We need one plate for the tail of a small walking robot. It joins the undersides of two parallel struts and anchors the flat cable that trails behind.

Take the middle of the line between the two rear hip axes as datum, with x forward. The axes are at y = +46 and -46 mm. At each, a knurled bush, 7.04 mm across, stands 2.5 mm out below a strut 12 mm wide; it must place the plate, and the plate may not hang lower than the bush.

The cable is 25.4 mm wide and lies on the plate's top face. A clamp bar, 42 mm long across the robot and 12 mm wide, sits over it at x = -52, held by two M3 screws 33 mm apart.

The robot weighs 13.2 N on a floor of friction 0.4, so a level tug above about 5 N just drags it along. Dry indoor use.

The job is a flat tie with a shelf behind it, so one piece of 2.5 mm ABS sheet does both. Its thickness matches the bush's projection. A laser cuts the outline without tooling, and ABS can be solvent bonded if the struts are ABS too. The bush seats are then drilled and reamed to 7 mm, because the press fit needs a truer hole than the laser leaves.

The tie is 104 mm long and 12 mm wide, like the struts. The shelf is 42 mm wide to seat the whole clamp and runs back to x = -60, 2 mm past the clamp's edge. A window of 36 x 28 mm saves about 2.6 g and leaves two 7 mm rails.

A level 5 N pull barely stresses them. The same 5 N pulling downwards at the clamp bends the rails 46 mm away: 5 x 46 / 14.6 = 16 MPa, which ABS bears. Hanging the whole robot there would give 42 MPa, so it mustn't be lifted by its cable.

The model, in FreeCAD:

```python
"""Tail plate. The rear tie, drawn out into a shelf for the tether's clamp."""

import FreeCAD as App
import Part
from FreeCAD import Vector

HIP_X, HIP_Y = 82, 46  # hip axes from the robot's middle, where CLAMP_X starts too; the rear ones, at x = -82 there, are at x = 0 here
PLATE_T = 2.5
TIE_W, TIE_L = 12, 104
TAIL_L, TAIL_W, TAIL_WINDOW = 60, 42, (36, 28)
CLAMP_X = -134
CLAMP_PITCH = 33
CLEAR = {1.6: 1.8, 2: 2.2, 2.2: 2.4, 2.5: 2.7, 3: 3.2}
SWING_BUSH_D = 7


def rounded_box(length, width, radius, x):
    """A plate with rounded corners, its low x side at x and its middle at y = 0."""
    box = Part.makeBox(length, width, PLATE_T, Vector(x, -width / 2, 0))
    return box.makeFillet(radius, [e for e in box.Edges if e.BoundBox.ZLength > PLATE_T / 2])


r = TIE_W / 2
y = TIE_L / 2 - r
tie = Part.Wire([
    Part.LineSegment(Vector(r, -y, 0), Vector(r, y, 0)).toShape(),
    Part.Arc(Vector(r, y, 0), Vector(0, y + r, 0), Vector(-r, y, 0)).toShape(),
    Part.LineSegment(Vector(-r, y, 0), Vector(-r, -y, 0)).toShape(),
    Part.Arc(Vector(-r, -y, 0), Vector(0, -y - r, 0), Vector(r, -y, 0)).toShape(),
])
plate = Part.Face(tie).extrude(Vector(0, 0, PLATE_T))
plate = plate.fuse(rounded_box(TAIL_L, TAIL_W, 3, -TAIL_L)).removeSplitter()
plate = plate.cut(rounded_box(*TAIL_WINDOW, 4, -TIE_W / 2 - TAIL_WINDOW[0]))

for side in (-1, 1):
    plate = plate.cut(Part.makeCylinder(SWING_BUSH_D / 2, PLATE_T + 2, Vector(0, side * HIP_Y, -1)))
    plate = plate.cut(Part.makeCylinder(CLEAR[3] / 2, PLATE_T + 2, Vector(CLAMP_X + HIP_X, side * CLAMP_PITCH / 2, -1)))

result = plate.removeSplitter()
Part.show(result)
```
